A pair of walking legs hangs from a pelvis made of square tube. Each hip is held by four M3 screws that come up through the tube's lower wall, and this part gives them their thread inside the tube.

- Tube bore: 23 mm square, open at the end. The part goes in from there and lies on the bore's floor.
- Screw positions from the hip centre: 34.2 mm each way along the tube, 6.5 mm each way across it.
- The screws reach 3.8 mm above the floor.
- A bolt sleeve crosses the tube 32 mm from the hip centre, with its underside 6.5 mm above the floor.
- Worst pull: about 500 N on a screw.
- Students will undo and refit the screws.
- Dry indoor use; two a year.

Four loose nuts would be hard to hold inside the tube, so one plate carries all four threads and cannot turn. It is sawn from flat steel bar, drilled and tapped. Steel threads stand repeated refitting better than aluminium ones, and zinc plating keeps off rust.

The plate is 80 x 20 x 3 mm. The length leaves 5.8 mm from the outer hole centres to the ends. The width leaves 1.5 mm to each side of the bore, so the plate slides in freely and can shift to meet the screws. At 3 mm thick it holds six M3 threads of 0.5 mm pitch, lets the screws come right through, and passes 3.5 mm under the bolt sleeve.

Taking half of the thread's cylinder as metal, π × 3 × 3 / 2 = 14 mm², 500 N gives 36 MPa in shear.

CAD program (CadQuery, mm):

```python
"""Nut plate."""

import cadquery as cq

TUBE = 25.4
HANGER_SCREW_X = 8.8
POST_SCREW_Y = 6.5
NUT_PLATE = (80, 20, 3)


def post_screws(x):
    """(along the tube, across it) of a hip's four screws, from the hip centre."""
    return [(out * (TUBE + x), side * POST_SCREW_Y) for out in (-1, 1) for side in (-1, 1)]


HANGER_SCREWS = post_screws(HANGER_SCREW_X)

result = (
    cq.Workplane("XY")
    .box(*NUT_PLATE, centered=(True, True, False))
    .faces(">Z")
    .workplane(origin=(0, 0, 0))
    .pushPoints(HANGER_SCREWS)
    .hole(3)  # M3
)
```
